- Context: the service door of a robot is held by four M4 screws in a plastic shell only 3 mm thick. This part gives each screw's threaded insert enough depth.
- Insert: 5 mm outside, 6 mm long, pressed in from the outer face through a 5 mm hole in the shell.
- Shell: ABS, practically flat there. The datum is the hole's axis on the shell's inner face; the door opening's nearest edge is 12 mm from it.
- Load: a 50 N tug at the door, outward, on one screw.
- Indoors; the screws are opened for service.
- 200 a year.

Half of the 6 mm insert would hang in the air behind a 3 mm wall. A ring 4 mm thick, bonded to the inner face, brings the depth to 7 mm and surrounds the insert over its whole length. In a 5 mm bore a 5 mm insert would have no interference, and a tug at the door could draw it out. The ring's bore is therefore 4.7 mm, which gives the insert's knurl 0.3 mm to bite into. The shell's designer is asked to bring the hole in the shell down from 5 to 4.7 mm too, so that the insert is gripped over its whole length. The ring by itself grips 3 mm of it, where 50 N is a shear of 50 / (π x 5 x 3) = 1.1 N/mm², a small part of what ABS bears.

It is cut from ABS plate and drilled. ABS on ABS can be welded with solvent, and the shell's own plastic then expands with it.

The ring is 14 mm across with a 4.7 mm bore, so 4.65 mm of wall surrounds the insert, and its edge stays 5 mm from the door opening. It sits on the inside, so a tug at the door presses it against the shell and doesn't peel it off. The bonded area of 137 mm² mainly has to keep it in place while the insert is pressed in.

CAD program (CadQuery, mm):

```python
"""Door boss."""

import cadquery as cq

# the bore is 0.3 under the insert, for its knurl to bite
result = cq.Workplane("XY").circle(14 / 2).circle(4.7 / 2).extrude(4)
```
